To show where a laser cutter will cut, a small red pointer must put its dot exactly where the invisible beam comes to a focus. This bracket holds the pointer. It is trapped between the flat end of the 28 mm lens barrel and the 22 mm shoulder of the nozzle, whose M16 thread passes through it; once the nozzle is tight, the 14.4 mm neck between its shoulder and its thread lies in the bracket. The focus lies on the nozzle's axis, 33.5 mm below the barrel's end. The pointer has an M8 x 0.75 thread, 8 mm long, with a nut, and weighs 9 g. Its ray must miss the nozzle, which tapers from 22 mm across at 10 mm below the barrel to 6 mm at 27.5 mm below. The head moves at 700 mm/s in smoke. Twenty are needed a year.

The angle is the whole job, and one bend in a flat strip sets it. The bracket is 2 mm 5052 aluminium, 26 mm wide, laser-cut and bent; it adds little to a fast head, and this alloy bends without cracking.

A 16.3 mm hole passes over the nozzle's thread, and so has 0.95 mm of play each way round the neck. The strip bends 17 mm from the axis, 48° downward. The pointer's 8.3 mm hole is 12 mm along the slope, so it is 25.0 mm out and 8.9 mm below the bracket's underside. A ray square to the slope drops 25.0 x tan 42° = 22.5 mm on its way to the axis. It arrives 31.4 mm below the underside, or 33.4 mm below the barrel: the focus, within rounding, if the bracket is centred and the bend true.

Nothing centres it, though: the play can put the dot 0.95 mm off, and a bend 1° out moves it 0.9 mm across the sheet. So the bracket must be set whenever the nozzle has been off. Burn a mark at the focus, switch the laser off, ease the nozzle, slide the bracket until the dot covers the mark, and tighten. The play takes up a bend error of 1° and no more, so the drawing must ask for 48° ± 1°. That leaves nothing for a pointer whose ray is not true to its thread, and 1° there can move the dot 0.9 mm too: if the dot cannot reach the mark, take the bracket off and correct its bend in a vice.

Level with the nozzle's tip, the ray is still 6.6 mm from the axis, and the tip's radius is 3 mm. Because the dot meets the beam only at that height, it also shows when the focus is off: it then lies beside the mark that the beam burns, by 1.1 mm for each millimetre of height.

CAD program (CadQuery, mm):

```python
"""Pointer bracket. Its origin is on the nozzle's axis at the bracket's underside, 2 mm below the barrel's end; z points up."""

import math
import cadquery as cq

TRAY_T = 2
NOZZLE_THREAD = 16
POINTER_BEND, POINTER_TILT, POINTER_AT = 17, -48, 12  # its dot meets the beam at the focus


def polar(r, degrees):
    return r * math.cos(math.radians(degrees)), r * math.sin(math.radians(degrees))


POINTER_WAY = cq.Vector(0, *polar(1, POINTER_TILT + 90))
POINTER_SEAT = cq.Vector(0, POINTER_BEND, 0) + cq.Vector(0, *polar(POINTER_AT, POINTER_TILT))

tip = cq.Vector(0, POINTER_BEND, 0) + cq.Vector(0, *polar(POINTER_AT + 10, POINTER_TILT))
tip_top = tip + POINTER_WAY * TRAY_T
bend_top = POINTER_BEND + TRAY_T * math.tan(math.radians(-POINTER_TILT / 2))

# the bent sheet
p = (
    cq.Workplane("YZ")
    .polyline([
        (-13, 0),
        (POINTER_BEND, 0),
        (tip.y, tip.z),
        (tip_top.y, tip_top.z),
        (bend_top, TRAY_T),
        (-13, TRAY_T),
    ])
    .close()
    .extrude(26 / 2, both=True)
)
p = p.edges(cq.selectors.NearestToPointSelector((0, POINTER_BEND, 0))).fillet(TRAY_T)
p = p.edges(cq.selectors.NearestToPointSelector((0, bend_top, TRAY_T))).fillet(2 * TRAY_T)

# holes for the nozzle and the pointer
p = p.cut(cq.Workplane("XY").circle((NOZZLE_THREAD + 0.3) / 2).extrude(TRAY_T))
pointer_plane = cq.Plane(origin=POINTER_SEAT, xDir=(1, 0, 0), normal=POINTER_WAY)
p = p.cut(cq.Workplane(pointer_plane).circle(8.3 / 2).extrude(TRAY_T))

result = p
```
